- Keeps eight coils off the front half of a stepping motor's stator and shapes their front ends.
- Datum: the motor's axis and the stack's front face.
- Slots: eight, between poles 4.5 mm wide. Shoe backs lie 14.5 mm from the axis, the yoke's flats 18.9 mm, and each slot opens inward by 1.55 mm. The stack is 22 mm long, and a second insulator fills its other half.
- Coils: enamelled wire 0.4 mm over the enamel, laid by a needle through the slot openings. Over each pole's end they take radii 14.8 to 18.1 mm and build up 3.2 mm.
- The front cap's hollow is an octagon with flats 19.3 mm from the axis at the stack, narrowing by 3° inward, 6.1 mm deep, round a boss of 13.6 mm radius.
- Windings reach about 120 °C. UL 94 V-0.
- 50,000 a year.

One moulding can do both jobs: eight sleeves line the slots, and a collar on the stack's face guides the coil ends. PA6 V0 meets the flame rating; at 120 °C it has to be a heat-stabilised grade.

The sleeves reach 10.75 mm in, so two insulators leave 0.5 mm between them and never butt. Their walls are 0.68 mm with 0.05 mm play to the steel, and they taper by 0.5° into the stack, which helps both the mould and the push-in. The mould parts at the stack's face.

The collar is 3.8 mm high, level with the finished coils, and its flats at 18.9 mm clear the narrowing cap by at least 0.2. Over each pole a saddle 0.6 mm thick with rounded edges spares the enamel. An inner flange and an outer rim keep the turns from sliding off. The slits between the flanges flare at the top, so the needle finds its way in.

CAD program (build123d, mm):

```python
"""Front insulator."""

import functools
import math
from build123d import *

SHEET = 0.5
STATOR_SHEETS = 44  # the die gauges the strip and adds or drops a sheet, which holds the stack within 0.25
STACK_L = STATOR_SHEETS * SHEET
POLES = 8
POLE_PITCH = 360 / POLES
BORE_D = 26  # honed to H6
POLE_W = 4.5
YOKE = 18.9  # from the axis to the yoke's inner flats
SHOE = 14.5  # from the axis to the backs of the pole shoes
NEEDLE_W = 1.55  # opening of a winding slot
SLOT_CORNER = 0.3
ROOM_CORNER = 2
LINER = 0.68
LINER_PLAY = 0.05
LINER_DRAFT = 0.5
SLEEVE_L = STACK_L / 2 - 0.25
SLEEVE_BACK = 19.7  # from the axis to a sleeve's back, across the slot's corner
COLLAR = 18.9  # from the axis to the collar's outer flats
COLLAR_BORE = 28.2
COLLAR_H = 3.8
SADDLE_H = 0.6
SADDLE_R = 0.5
FLANGE = 14.8  # from the axis to the face that the start lead lies against
FLANGE_CHAMFER = 1.2


def slope(degrees):
    return math.tan(math.radians(degrees))


def polar(radius, degrees):
    return radius * math.cos(math.radians(degrees)), radius * math.sin(math.radians(degrees))


def turned(point, degrees):
    cos, sin = polar(1, degrees)
    return point[0] * cos - point[1] * sin, point[0] * sin + point[1] * cos


def upright(part):
    """The faces that run along Z, which take the draft."""
    return [f for f in part.faces() if abs(f.normal_at().Z) < 1e-6]


SLOT_ANGLES = [(k + 0.5) * POLE_PITCH for k in range(POLES)]


def slot_corners(inset=0, back=None):
    """One side of the winding slot that lies on +X, from the shoe to the slot's far corner; back cuts that corner off."""
    cos, sin = polar(1, POLE_PITCH / 2)
    shoe, side, yoke = SHOE + inset, POLE_W / 2 + inset, YOKE - inset
    corners = [(shoe, (shoe * sin - side) / cos), turned((yoke, -side), POLE_PITCH / 2)]
    return corners + [(back, (yoke - back * cos) / sin) if back else (yoke / cos, 0)]


def both_sides(corners):
    return [(x, -y) for x, y in corners if y] + corners[::-1]


def slot_prisms(inset, back, corner=0):
    """The eight slots, drawn in by inset and tapering from the stack's face (z = 0) into the stack."""
    with BuildPart() as prism:
        with BuildSketch(Plane.XY.offset(-SLEEVE_L)) as section:
            Polygon(*both_sides(slot_corners(inset, back)), align=None)
            if corner:
                fillet(section.vertices(), corner)
        extrude(amount=SLEEVE_L)
        draft(upright(prism.part), Plane.XY, -LINER_DRAFT)
    return [prism.part.rotate(Axis.Z, angle) for angle in SLOT_ANGLES]


def sleeve_bodies():
    return slot_prisms(LINER_PLAY, SLEEVE_BACK, SLOT_CORNER)


@functools.cache
def insulator():
    """Eight sleeves that line the slots, under a collar with a coil seat on each pole."""
    inset = LINER_PLAY + LINER
    half_saddle, tip = POLE_W / 2 + inset, NEEDLE_W / 2
    with BuildPart() as part:
        with BuildSketch() as collar:
            RegularPolygon(COLLAR, POLES, major_radius=False, rotation=POLE_PITCH / 2)
            fillet(collar.vertices(), ROOM_CORNER)
            Circle(COLLAR_BORE / 2, mode=Mode.SUBTRACT)
        extrude(amount=COLLAR_H)
        draft(upright(part.part), Plane.XY, LINER_DRAFT)
        add(sleeve_bodies())
        # windows for the wire
        add(slot_prisms(inset, SLEEVE_BACK - LINER), mode=Mode.SUBTRACT)
        with BuildSketch():
            with PolarLocations(0, POLES, SLOT_ANGLES[0]):
                Polygon(*both_sides(slot_corners(inset, SLEEVE_BACK - LINER)), align=None)
        extrude(amount=COLLAR_H, mode=Mode.SUBTRACT)
        # a rounded saddle over each pole's end, between the flange and the rim
        for k in range(POLES):
            with BuildSketch(Plane.YZ.rotated((0, 0, k * POLE_PITCH)).offset(FLANGE)):
                with Locations((0, COLLAR_H / 2)):
                    Rectangle(2 * half_saddle + 2, COLLAR_H)
                RectangleRounded(2 * half_saddle, 2 * SADDLE_H, SADDLE_R, mode=Mode.SUBTRACT)
            extrude(amount=YOKE - inset - FLANGE, mode=Mode.SUBTRACT)
        # the needle's way, flared between the flanges
        flare = tip + (COLLAR_H - FLANGE_CHAMFER + SLEEVE_L) * slope(LINER_DRAFT)
        way = [(tip, -SLEEVE_L), (flare, COLLAR_H - FLANGE_CHAMFER), (flare + FLANGE_CHAMFER, COLLAR_H)]
        for angle in SLOT_ANGLES:
            with BuildSketch(Plane.YZ.rotated((0, 0, angle)).offset(BORE_D / 2)):
                Polygon(*way, *[(-y, z) for y, z in way[::-1]], align=None)
            extrude(amount=3, mode=Mode.SUBTRACT)
    return part.part


with BuildPart() as part:
    add(insulator())

result = part.part
```
